Wires run through the hollow shaft of a robot joint and twist by up to 175° either way as it turns. They must not rub on metal edges along the way.

Measure from the steel cable tube's end at the circuit board. The tube is 98.5 mm long with a 17 mm bore. A ring with the same bore follows to 103.5 mm. After that the passage opens to 20 mm or more. At 119.4 mm it ends at the lip of a rubber grommet that turns with the tube. At the board end, another grommet stands still 2.5 mm beyond the tube.

The bundle is about 5 mm thick, with fine PTFE-insulated wires. The part goes in from the board end after the joint is built, and then turns with the tube. Volume: 1,500 a year, three per arm.

The wires need one smooth wall over the whole passage, steps included. A length of thin PA6 tube gives that: it is softer than the steel edges, and needs only sawing and deburring. Its size is not a stock one, so the tube is extruded to order.

It is 16.9 mm outside, so it slides into the 17 mm bore with 0.1 mm of play and is glued there. The wall is 0.5 mm, which leaves a bore of 15.9 mm, three times the bundle, so the wires can twist freely.

The length is 119.4 mm. At the board end it stands 0.5 mm out of the steel tube and so covers that edge, yet stays 2 mm clear of the grommet that does not turn. At the far end it bridges the wider part of the passage and stops 0.5 mm short of the other grommet's lip. Both saw cuts need deburring, since the wires lean on them.

The model, in CadQuery:

```python
"""Large liner. The steel tube's end at the board lies at z = 58.5, and z points toward the board."""

import cadquery as cq

LINER = dict(wall=0.5, play=0.1, proud=0.5)  # keeps the wires off the turning tube's edges
RING_SCREW = dict(hub=3)  # the set screws of the encoder rings
LARGE = dict(
    recess=(54, -62),  # output bearing
    tube=(17, 20),
    ring_top=55.5,  # encoders
)
BOARD_T = 1.6

tube_end = LARGE["ring_top"] + RING_SCREW["hub"]
d = LARGE["tube"][0] - LINER["play"]
z0, z1 = LARGE["recess"][1] + BOARD_T, tube_end + LINER["proud"]

result = (
    cq.Workplane("XY")
    .workplane(offset=z0)
    .circle(d / 2)
    .circle(d / 2 - LINER["wall"])
    .extrude(z1 - z0)
)
```
